- Block of the hot roof lining in a gas-fired melting furnace. Five in a row line the middle of the roof.
- The row is 440 wide between the neighbouring blocks and 1,725 long, from the hatch to the flue's head. The roof plate is 220 above the lining's hot face.
- An M6 stud hangs from the plate over the middle of each block. A washer 38 across and a nut go on from below, and the stud's length can be chosen to suit.
- A fibre plug 75 long then closes the way to the nut.
- The hot face sees about 1,050 °C. The roof tilts by 30° with the furnace, and the block must hang without other support.
- 100 blocks a year.

A hanging lining should be light and stand quick heating. Ceramic fibre does both: at about 300 kg/m³ this block of 33 litres weighs 10 kg, which one stud can hold. It is sawn and drilled, so it needs no mould.

- **440 x 345 x 220:** a fifth of the row's length, and the full depth up to the plate.
- **Well 40 across, 90 deep from the hot face:** the 38 mm washer passes with 1 mm all round. The 75 mm plug leaves 15 mm for washer, nut and the stud's end, so all the steel stays behind fibre.
- **130 mm of fibre above the washer** is clamped against the plate and carries the block.
- **Stud hole 12 for a 6 mm stud:** 3 mm all round takes up errors of position, so the blocks can be pushed close together.

The part in OpenSCAD (millimetres):

```openscad
// Crown module.

$fn = 96;

SHELL_H = 1580;
HATCH_Y = 555;
HATCH_HOLE = 440;
FLUE_HEAD_Y = 2500;
CROWN_Z = 1360;
MODULE_H = SHELL_H - CROWN_Z;  // from the hot face up to the roof plate
MODULE_ROWS = 5;  // fibre blocks from hatch to flue
MODULE_L = (FLUE_HEAD_Y - HATCH_Y - HATCH_HOLE / 2) / MODULE_ROWS;
STUD_HOLE = 12;
WELL_D = 40;
WELL_DEEP = 90;
eps = 0.01;

// From the hot face; the stud's washer lies in a well, out of the flame.
module stud_hole(length) {
    translate([0, 0, -eps]) {
        cylinder(d = WELL_D, h = WELL_DEEP + eps);
        cylinder(d = STUD_HOLE, h = length + 2 * eps);
    }
}

difference() {
    translate([-HATCH_HOLE / 2, -MODULE_L / 2, 0])
        cube([HATCH_HOLE, MODULE_L, MODULE_H]);
    stud_hole(MODULE_H);
}
```
